Under the lid of a shipping box, this piece keeps 25 upright wafers from rattling, touching only their edges; each is 100 mm across, 0.525 mm thick and 9.6 g, and has a 32.5 mm flat that may lie at any angle. From the wafers' common axis and the middle of the row (pitch 4.76 mm), the roof is an arc of radius 57.9 mm centred 1 mm below the axis, with a bump 0.6 mm deep and 6.7 mm across in its middle, and four clips at x = ±62.2, y = ±14.4, each 16 mm wide, grip an upright 2.2 mm thick and 6 mm deep. It comes straight down with the lid, may push it up with 50 N at most, should stop a wafer after an 80 mm fall, and is washed in ultrapure water; the yearly need is 100,000.

The flat is 2.7 mm deep, so a single spring over it would lose most of its travel. Each wafer gets two opposed fingers, with pads 24.3 and 29 mm from the middle. They stand about 70 degrees apart round the edge and the flat spans 38, so one pad always meets the round. Both are set 3.2 mm into the wafer's circle. I estimate 1.5 N a wafer, or 38 N in all, to be tested.

The V pads are nearly a pitch wide to catch a wafer that stands off centre. Short and long fingers change sides from slot to slot, otherwise neighbouring pads would leave next to no steel between them.

The fingers taper to 1.4 mm from roots of 2.1 and 2.7 mm. They spring from a spine 12 mm wide, whose two lands bear on the roof either side of its bump. A bow at each end fits the clips.

Moulded in PP, it has no undercuts, so two plates form it, with just over 1 mm of steel between the fingers' roots.

CAD program (build123d, mm):

```python
"""Retainer. A spine under the roof's crown, with two opposed spring fingers for each wafer and a bow at each end."""

from math import atan, degrees, radians, sqrt, tan
from build123d import *

WALL = 1.6
DRAFT = 0.6  # on ribs, slots and other faces that must stay nearly upright
SHUT_OFF = 3  # where steel shuts on steel
WAFER_R = 50
SLOTS = 25
PITCH = 4.76
VEE_FLAT = 0.3
SLOT_X = [(k - (SLOTS - 1) / 2) * PITCH for k in range(SLOTS)]
SEAT_Z = 63.5  # height of the lid's seat, from the underside of the box
RAIL_Z = 6.5
ARCH_R = 59.5
CROWN_Z = 54
FORK_Y = 14.4
FORK_W = 16
AXIS_Z = 52.5
BOW_X, BOW_T, BOW_H = 62.2, 2.2, 6
SPINE_Y, SPINE_Z, SPINE_T, LAND_W = 6, 56, 2.3, 2
BACK = (SPINE_Y, SPINE_Z), (19.5, 48.9), (32.5, 36.3)  # the arc of the fingers' backs
FINGERS = (24.3, 2.1), (29, 2.7)  # the short and the long one: middle of the pad, thickness at the root
FINGER_W, FINGER_DRAFT, NECK_T = 3.7, 3.2, 1.4
GRIP_L, GRIP_TILT, VEE_DEPTH, PRELOAD = 3.6, 8, 1.8, 3.2  # the preload is more than the 2.7 depth of a SEMI M1 flat
WAFER_Z = RAIL_Z + AXIS_Z
ROOF_R, ROOF_Z = ARCH_R - WALL, SEAT_Z + CROWN_Z - ARCH_R - WAFER_Z  # the roof's inside, from the wafers' axis
FAR = 100  # past every piece


def lean(height, angle):
    return height * tan(radians(angle))


def slab(x, y, z0, z1, draft, corner=0, at=(0, 0)):
    """A block of half sizes x, y at z0 that narrows by its draft on the way to z1."""
    with BuildPart() as block:
        with BuildSketch():
            Rectangle(2 * x, 2 * y)
        extrude(amount=abs(z1 - z0), taper=draft)
        if corner:
            fillet([e for e in block.edges() if abs(e.tangent_at().Z) > 0.9], corner)
    return block.part.moved(Location((*at, z0), (180 if z1 < z0 else 0, 0, 0)))


def prism(points, plane=Plane.YZ, reach=FAR):
    """A polygon drawn out to both sides of its plane; a third number rounds that corner."""
    with BuildPart() as bar:
        with BuildSketch(plane) as outline:
            Polygon(*[p[:2] for p in points], align=None)
            for p in points:
                if len(p) == 3:
                    fillet(outline.vertices().sort_by_distance(p[:2])[0], p[2])
        extrude(amount=reach, both=True)
    return bar.part


def mirrored(points):
    """Half an outline, completed by its mirror image."""
    return points + [(-p[0], *p[1:]) for p in reversed(points)]


def barrel(radius, z, reach=FAR):
    """A cylinder along X, its seam on the side that no piece uses."""
    return Solid.make_cylinder(radius, 2 * reach, Plane((-reach, 0, z), z_dir=(1, 0, 0), x_dir=(0, 0, -1 if z < 0 else 1)))


def both_sides(part, plane=Plane.XZ):
    return [part, part.mirror(plane)]


def under_roof(outline, y, width):
    """An outline of (x, depth below the roof) points, bent along the arch; from the wafers' axis."""
    with BuildPart() as arch:
        with BuildSketch(Plane.XY.offset(ROOF_Z)):
            Polygon(*[(x, ROOF_R - depth) for x, depth in outline], align=None)
        revolve(axis=Axis((0, 0, ROOF_Z), (1, 0, 0)), revolution_arc=180)
        add(slab(FAR, width / 2, ROOF_R + 1, WAFER_R / 2, DRAFT, at=(0, y)), mode=Mode.INTERSECT)
    return arch.part


def arched(points, reach):
    """All that lies under an arc through three points and under its mirror image, drawn out along X."""
    with BuildPart() as body:
        with BuildSketch(Plane.YZ):
            with BuildLine():
                ThreePointArc(*points)
                Polyline(points[0], (0, points[0][1]), (0, 0), (points[2][0], 0), points[2])
            make_face()
            mirror(about=Plane.YZ)
        extrude(amount=reach, both=True)
    return body.part


def finger(grip_y, root_t):
    """A tapering leaf that ends in a V pad a whole pitch wide, tilted to lie along the wafer's edge when bent."""
    back = Edge.make_three_point_arc(*BACK).trim(0, (grip_y - SPINE_Y) / (BACK[2][0] - SPINE_Y))
    under = [back @ t + (back % t).rotate(Axis.Z, -90) * (root_t + (NECK_T - root_t) * t) for t in (0, 0.5, 1)]
    grip_z = sqrt((WAFER_R - PRELOAD) ** 2 - grip_y**2)
    vee = prism(mirrored([(PITCH, 8), (PITCH, -VEE_DEPTH), (PITCH / 2, -VEE_DEPTH), (VEE_FLAT / 2, 0)]), Plane.XZ, 2 * GRIP_L)
    with BuildPart() as pad:
        add(slab(PITCH / 2, GRIP_L / 2, grip_z + 7, grip_z - 7, DRAFT, at=(0, grip_y)))
        add(vee.moved(Location((0, grip_y, grip_z), (-degrees(atan(grip_y / grip_z)) - GRIP_TILT, 0, 0))), mode=Mode.INTERSECT)
    with BuildPart() as leaf:
        add(slab(FINGER_W / 2, (grip_y - LAND_W - 1) / 2, SPINE_Z, grip_z, FINGER_DRAFT, at=(0, (grip_y + LAND_W + 1) / 2)))
        add(arched([(p.X, p.Y) for p in under], PITCH), mode=Mode.SUBTRACT)
        add(pad.part)
        add(arched(BACK, PITCH), mode=Mode.INTERSECT)
    return leaf.part


short, long = (finger(*sizes) for sizes in FINGERS)
bow = under_roof(mirrored([(BOW_T / 2 - lean(BOW_H, DRAFT), 0), (BOW_T / 2, BOW_H)]), 0, 2 * FORK_Y + FORK_W)
with BuildPart() as retainer:
    # Two lands bear on the roof, clear of its bump
    add(both_sides(slab(BOW_X, LAND_W / 2, SPINE_Z, ROOF_R, SHUT_OFF, at=(0, SPINE_Y - LAND_W / 2))))
    add(barrel(ROOF_R, ROOF_Z), mode=Mode.INTERSECT)
    add(slab(BOW_X, SPINE_Y, SPINE_Z, SPINE_Z - BOW_H, DRAFT))
    add([slab(BOW_X - BOW_T / 2, FAR, SPINE_Z - BOW_H, SPINE_Z - SPINE_T, 10), barrel(ROOF_R - BOW_H, ROOF_Z)], mode=Mode.SUBTRACT)
    with Locations((-BOW_X, 0), (BOW_X, 0)):
        add(bow)
    # Opposed fingers balance each other, and the wafer's flat can lie under one pad only; short and long change sides from slot to slot
    with Locations([Location((x, 0), 180 * k) for k, x in enumerate(SLOT_X)]):
        add([short, long.mirror(Plane.XZ)])

result = retainer.part
```
